- Seals a thin plastic cover over a belt on each side of a robot's fork; 400 a year.
- Datum: wrist axis, x along the fork, z up.
- Cover's edge: an arc of radius 59 about the datum, then corners (x, z, radius) at 44, 39, 25 hollow; 230, 80, 60; 348, 82, 150; 398, 73, 8; 398, −10, 8; 237, −10, 60 hollow; and back, tangent to the arc.
- The fork's opening follows that line 9 inside it. On one side, the way in for the wrist's bearing widens it to radius 51.5 about the datum.
- Shoulder screws, 4 thick, hold the cover 3.4 off the fork. At radius 54.5: 110, 180 and 260°. At x, z: 130, 53.3; 130, −29.3; 250, 75.8; 250, −5.5; 393.5, 32.
- The cover grows and shrinks with heat and must be free to slide a little.
- IP54, 0 to 45 °C.

A formed plastic cover is neither flat nor stiff, so a thin seal would leave gaps between the screws. I use closed-cell foam 5 mm thick. In the 3.4 mm gap it is squeezed by 1.6 / 5 = 32%, and that reserve follows an uneven edge. It is also soft enough to shear when the cover grows.

The seal is a band 9 mm wide between the cover's edge and the fork's opening. Round the wrist, on the side bored for the bearing, only 7.5 mm of it lies on metal. The holes are 4 mm, close round the screws' shoulders, which leaves about 2.5 mm of foam on each side, but only 1.3 mm outside the hole at 130, −29.3. At the three wrist screws on the bored side, only 1 mm of the foam inside the holes lies on metal: 54.5 − 2 − 51.5. These are the seal's weakest spots. That is narrow, so the band must be laid without stretching.

Cut flat from sheet by laser, the same piece serves both sides of the fork: turned over, it is its own mirror image.

CAD program (OpenSCAD, mm):

```openscad
// Cover gasket, drawn flat: x runs along the fork, y is the brief's z, and z is the foam's thickness.

$fn = 360;
eps = 0.01;

COVER_R = 59;
COVER = [[44, 39, -25], [230, 80, 60], [348, 82, 150], [398, 73, 8], [398, -10, 8], [237, -10, -60]];  // x, z and radius of each corner, minus if hollow
POCKET_INSET = 9;
POCKET_CORNER = 5.5;
COVER_FOAM = 5;
COVER_SHOULDER = [4, 6];
COVER_BOLTS = [polar(54.5, 110), polar(54.5, 180), polar(54.5, 260), [130, 53.3], [130, -29.3], [250, 75.8], [250, -5.5], [393.5, 32]];

hole = COVER_SHOULDER[0];
thick = COVER_FOAM;

function polar(r, angle, centre = [0, 0]) = centre + r * [cos(angle), sin(angle)];

function heading(v) = atan2(v.y, v.x);

// Where a line from the point touches a circle about the origin; side 1 is anticlockwise from the point.
function tangent(point, radius, side) =
    polar(radius, heading(point) + side * acos(radius / norm(point)));

// Points along an arc; a minus radius puts them on the far side of the centre.
function arc(r, from, to, centre = [0, 0]) =
    let (steps = max(1, ceil(abs(to - from) * $fn / 360)))
    [for (i = [0:steps]) polar(r, from + (to - from) * i / steps, centre)];

// The cranked outline of a fork cover, grown all round: round at the wrist, raised at the root.
module cover_outline(grow = 0, corner = POCKET_CORNER) {
    r = COVER_R + grow;
    corners = [for (c = COVER) [c.x, c.y]];
    last = len(corners) - 1;
    chain = concat(corners, [tangent(corners[last], COVER_R, -1)]);
    ways = [for (i = [0:last]) (chain[i + 1] - chain[i]) / norm(chain[i + 1] - chain[i])];
    normals = [for (way = ways) [-way.y, way.x]];
    radii = [for (c = COVER) sign(c.z) * max(abs(c.z + grow), corner)];

    // The hollow between the round wrist and the first straight
    aside = chain[0] * normals[0] + grow - radii[0];
    neck = normals[0] * aside + ways[0] * sqrt(pow(r - radii[0], 2) - pow(aside, 2));

    bends = [
        for (i = [1:last])
            let (
                a = normals[i - 1],
                b = normals[i],
                centre = chain[i] + (a + b) * (grow - radii[i]) / (1 + a * b)
            )
            each arc(radii[i], heading(a), heading(b), centre)
    ];
    wrist = arc(r, heading(normals[last]), heading(neck) - 360);

    polygon(concat(
        arc(radii[0], heading(neck), heading(normals[0]), neck),
        bends,
        [for (i = [0:len(wrist) - 2]) wrist[i]]
    ));
}

module drill(spots, d, depth) {
    for (spot = spots)
        translate([spot.x, spot.y, -eps])
            cylinder(d = d, h = depth + 2 * eps);
}

difference() {
    linear_extrude(thick)
        cover_outline();
    translate([0, 0, -eps])
        linear_extrude(thick + 2 * eps)
            cover_outline(-POCKET_INSET);
    drill(COVER_BOLTS, hole, thick);
}
```
